- Rear half of a touchscreen console on an indoor robot. 50 a year.
- Datum: middle of the screen on the console's front face; across, up, and depth behind.
- Front half: 374 wide, from 434 below to 316 above, 30 mm corners, rim 14 deep. Eleven posts on it take M3 screws from behind, at (0, -288), (±100, 294), (±171, 120), (±171, -70), (±171, -250), (±168, -405).
- Robot's body: flat, 50.1 deep.
- Inside, a metal carrier lies on the floor and holds the display. M5 screws enter it from behind at (0 and ±72, 180), (0 and ±72, -330) and, for the robot's hands, (±165, 47).
- Display screws: 100 mm square about the datum, reached from behind.
- Leads: 70 × 60 at (0, -165).
- Loads: 100 N press on the screen, 150 N at a hand; both reach the carrier.

The carrier takes the loads, so the tray only has to close the back and be clamped between carrier and body. A formed ABS pan with a 3 mm wall does that, and 50 a year fit a simple tool.

The rim follows the front half's outline and starts 14.3 deep, which leaves a 0.3 mm joint. The floor is 50 deep, 0.1 short of the body. Walls have 3° of draft and the rear edge a 7 mm radius, so the sheet draws evenly.

All holes are in the floor: eight of 5.5 mm for the M5 screws and eleven countersunk for the posts, so that no head stands between tray and body. Four 10 mm holes let the display's screw heads through to the carrier. The lead window is the same 70 × 60 as the way behind it.

CAD program (build123d, mm):

```python
"""Console tray."""

import math
from collections import namedtuple
from build123d import *

WALL = 3  # thermoformed covers
SEAM_GAP = 0.3  # between two covers
PITCH = {2: 0.4, 3: 0.5, 4: 0.7, 5: 0.8, 6: 1, 8: 1.25}  # ISO coarse threads
CLEAR = {3: 3.4, 4: 4.5, 5: 5.5, 6: 6.6, 8: 9}
SUNK_HEAD, SUNK = 2.24, 0.15  # ISO 10642: head over thread, and how far it lies under the face
LEAD_IN = 0.5
FRAME_BOLT_X = 72
HAND_SCREW = (165, 47)
CONSOLE_WIDE, CONSOLE_UP, CONSOLE_CORNER, CONSOLE_DRAFT = 374, (-434, 316), 30, 3
FASCIA_DEEP, CONSOLE_DEEP, CONSOLE_EDGE = 14, 50, 7
FRONT_VESA = 100
CONSOLE_BOLT_UP, CONSOLE_LEADS, CONSOLE_LEADS_UP = (180, -330), (70, 60), -165
CHIN_POST = (0, -288)
CONSOLE_POSTS = [CHIN_POST, *((side * x, up) for x, up in ((100, 294), (171, 120), (171, -70), (171, -250), (168, -405)) for side in (1, -1))]
Z = Vector(0, 0, 1)
LOW = (Align.CENTER, Align.CENTER, Align.MIN)
SIDES = (1, -1)


def tan(angle):
    return math.tan(math.radians(angle))


Bore = namedtuple("Bore", "at along d depth kind", defaults=["plain"])  # kind: plain, reamed, sunk, spot (flat-bottomed), tapped or fine (through), blind (tapped) or dowel (blind, reamed)


def grid(across, along, x=0, y=0):
    return [(x + i * across / 2, y + j * along / 2) for j in SIDES for i in SIDES]


def facing(at, way):
    """A place whose z axis points that way."""
    return Location(Plane(at, z_dir=way))


def rod(at, way, d, length, mode=Mode.ADD):
    """A cylinder from a point, in the part that is being built."""
    with Locations(facing(at, way)):
        Cylinder(d / 2, length, align=LOW, mode=mode)


def pilot(thread):
    return round(thread - PITCH[thread] + 0.01, 1)


def sunk_head(d):
    """The head of the countersunk screw that a clearance hole takes."""
    return math.floor(d) * SUNK_HEAD


def drill(bores):
    """Drilled holes, in the part that is being built. Threads stand at their major diameter."""
    for at, way, d, depth, kind in bores:
        at, way = Vector(at), Vector(way)
        rod(at - way * 0.5, way, d, depth + 0.5, Mode.SUBTRACT)
        if kind == "blind":
            rod(at, way, pilot(d), depth + 3 * PITCH[d], Mode.SUBTRACT)
        if kind == "reamed":
            with Locations(facing(at, way), facing(at + way * (depth - 1), -way)):
                Cone(d / 2 + LEAD_IN, d / 2, LEAD_IN, align=LOW, mode=Mode.SUBTRACT)
        if kind == "dowel":
            with Locations(facing(at, way)):
                add(turned([(0, 0), (d + 2 * LEAD_IN, 0), (d, LEAD_IN), (d, depth), (0, depth + 0.3 * d)]), mode=Mode.SUBTRACT)
        if kind == "sunk":
            head = sunk_head(d)
            with Locations(facing(at, way)):
                add(turned([(0, -1), (head, -1), (head, SUNK), (0, SUNK + head / 2)]), mode=Mode.SUBTRACT)


def outline(points, radius=0, plane=Plane.XY):
    """A polygon with rounded corners."""
    with BuildSketch(plane) as sketch:
        area = sum(a[0] * b[1] - a[1] * b[0] for a, b in zip(points, [*points[1:], points[0]]))
        Polygon(*(points if area > 0 else points[::-1]), align=None)
        if radius:
            fillet(sketch.vertices(), radius)
    return sketch.sketch


def rounded(wide, high, radius, at=(0, 0), plane=Plane.XY):
    with BuildSketch(plane) as sketch:
        with Locations(at):
            RectangleRounded(wide, high, radius)
    return sketch.sketch


def pierce(sketch):
    """Cuts that sketch right through the part that is being built."""
    extrude(sketch, 400, both=True, mode=Mode.SUBTRACT)


def turned(profile):
    """A solid of revolution about z, from corners (diameter, z)."""
    with BuildPart() as part:
        revolve(outline([(d / 2, z) for d, z in profile], plane=Plane.XZ), Axis.Z)
    return part.part


def console_bolts():
    return [(x, up) for up in CONSOLE_BOLT_UP for x in (FRAME_BOLT_X, -FRAME_BOLT_X)]


def console_screws():
    return [(0, up) for up in CONSOLE_BOLT_UP]


def hand_screws():
    return [(-side * HAND_SCREW[0], HAND_SCREW[1]) for side in SIDES]


def pan(rim, floor, wall, past=0):
    """A drafted pan with its rim and its floor at these depths, wall inside its outer face."""
    way = math.copysign(1, floor - rim)
    grow = past * tan(CONSOLE_DRAFT) - wall
    with BuildPart() as form:
        plan = rounded(CONSOLE_WIDE + 2 * grow, CONSOLE_UP[1] - CONSOLE_UP[0] + 2 * grow, CONSOLE_CORNER + grow, (0, sum(CONSOLE_UP) / 2), Plane.XY.offset(rim - way * past))
        extrude(plan, way * (abs(floor - rim) + past - wall), taper=CONSOLE_DRAFT)
        fillet(form.edges().group_by(Axis.Z)[-1 if way > 0 else 0], CONSOLE_EDGE - wall)
    return form.part


def pan_blank(rim, floor):
    with BuildPart() as blank:
        add(pan(rim, floor, 0))
        add(pan(rim, floor, WALL, 5), mode=Mode.SUBTRACT)
    return blank.part


def tray_bores():
    holes = [(console_bolts() + console_screws() + hand_screws(), CLEAR[5], "plain"), (grid(FRONT_VESA, FRONT_VESA), 10, "plain"), (CONSOLE_POSTS, CLEAR[3], "sunk")]
    return [Bore((*at, -CONSOLE_DEEP), Z, d, WALL + 1, kind) for points, d, kind in holes for at in points]


def tray_window():
    return rounded(*CONSOLE_LEADS, 10, (0, CONSOLE_LEADS_UP))


with BuildPart() as tray:
    add(pan_blank(-FASCIA_DEEP - SEAM_GAP, -CONSOLE_DEEP))
    pierce(tray_window())
    drill(tray_bores())

result = tray.part
```
